A drone that lands on sand and boards stands on four of these, so 160 are needed a year. Each goes on the end of a metal peg, 9 mm in diameter and 32 mm long, and must stay on without fasteners yet come off by hand when worn. From the peg's upper shoulder the ground is 39 mm down. A fixed guide lies 21 mm above the shoulder, and the leg rises 15 mm towards it on landing. One foot may take 77 N alone. Salt water, sun and sand are constant.

Grip without fasteners suggests a stretched rubber sleeve with a closed end. I choose EPDM, which stands sun and salt water, and press it in a split mould round a core that draws out of the open end.

The bore is 8.6 mm on the 9 mm peg, a stretch of nearly 5%. The neck tapers from 13 to 11.5 mm and ends level with the peg's shoulder, so it stays 6 mm short of the guide at full stroke. Under the peg's end lie 6.8 mm of solid rubber.

The sole is 21 mm across with rounded edges, which leaves a flat of about 16 mm. On a hard board 77 N presses it with 0.4 MPa. Four ribs of 19 mm diameter circle the 14 mm body above it; the mould's parting along the axis lets them out.

The model, in CadQuery:

```python
"""Foot. Its origin is on its axis, under the neck and 12 mm below the peg's shoulder; z is up.

The negative heights count from a point on the axis 124 mm above that shoulder.
"""

import cadquery as cq

LEG_END = -162.8
FOOT_TOP = -136
FOOT_PEG_D = 9
FOOT_PEG_END = -156
NECK_TOP, NECK_D = -124, (13, 11.5)  # the foot's tapered neck
FOOT_RIBS, RIB_PITCH, FOOT_CORE_D, RIB_D, SOLE_D, SOLE_H = 4, 4.8, 14, 19, 21, 7.5
FOOT_BORE = FOOT_PEG_D - 0.4

sole, neck = LEG_END - FOOT_TOP, NECK_TOP - FOOT_TOP
ribs = []
for k in range(FOOT_RIBS):
    z = -1 - k * RIB_PITCH
    ribs += [(FOOT_CORE_D / 2, z), (RIB_D / 2, z - 0.6), (RIB_D / 2, z - 2.4), (FOOT_CORE_D / 2, z - 3)]
corners = [(FOOT_BORE / 2, neck), (NECK_D[1] / 2, neck), (NECK_D[0] / 2, 0), (FOOT_CORE_D / 2, 0), *ribs, (FOOT_CORE_D / 2, sole + SOLE_H),
           (SOLE_D / 2, sole + SOLE_H - 0.6), (SOLE_D / 2, sole), (0, sole),
           (0, FOOT_PEG_END - FOOT_TOP), (FOOT_BORE / 2, FOOT_PEG_END - FOOT_TOP)]
foot = cq.Workplane("XZ").polyline(corners).close().revolve(360, (0, 0), (0, 1))

# rib rims, then the sole's upper and lower rims
foot = foot.edges(cq.selectors.RadiusNthSelector(-2)).fillet(0.7)
foot = foot.edges(cq.selectors.RadiusNthSelector(-1)).edges(">Z").fillet(1.5)
foot = foot.edges("<Z").fillet(2.5)

result = foot
```
